A small gas valve shuts when a spring presses this seal on a metal lip, Ø2.8 outside and Ø2.5 inside, with 4.8 N. It sits in the end of a steel stem whose head is Ø7 and 2.6 mm deep, faces clean dry gas at 0.5 MPa from under the lip, between -10 and 60 °C, and must not be pulled out when the stem lifts off the lip. Production is 4,000 valves a year with one seal each.

The seal has to be soft enough to close on a narrow lip, yet stay in the stem for good. It is FKM, moulded and bonded straight into a pocket in the stem's head.

The face is Ø5, which leaves 1.1 mm of rubber all round the lip. The outer half of its 1 mm thickness is Ø5 and the inner half Ø5.6, so a 0.3 mm step locks it behind the steel even if the bond weakens. Around the Ø5.6 root the Ø7 head keeps a 0.7 mm wall.

Gas pushes back with 6.16 mm² × 0.5 MPa = 3.1 N. The remaining 1.7 N on the lip's 1.25 mm² gives 1.4 MPa of contact pressure, more than two and a half times the gas pressure.

The model, in FreeCAD:

```python
"""Plunger seal. Vulcanised into the undercut pocket of the stem."""

import FreeCAD as App
import Part
from FreeCAD import Vector

SEAL_D = 5
SEAL_ROOT = 5.6
SEAL_T = 1


seal = Part.makeCylinder(SEAL_D / 2, SEAL_T / 2)
root = Part.makeCylinder(SEAL_ROOT / 2, SEAL_T / 2, Vector(0, 0, SEAL_T / 2))

result = seal.fuse(root).removeSplitter()
Part.show(result)
```
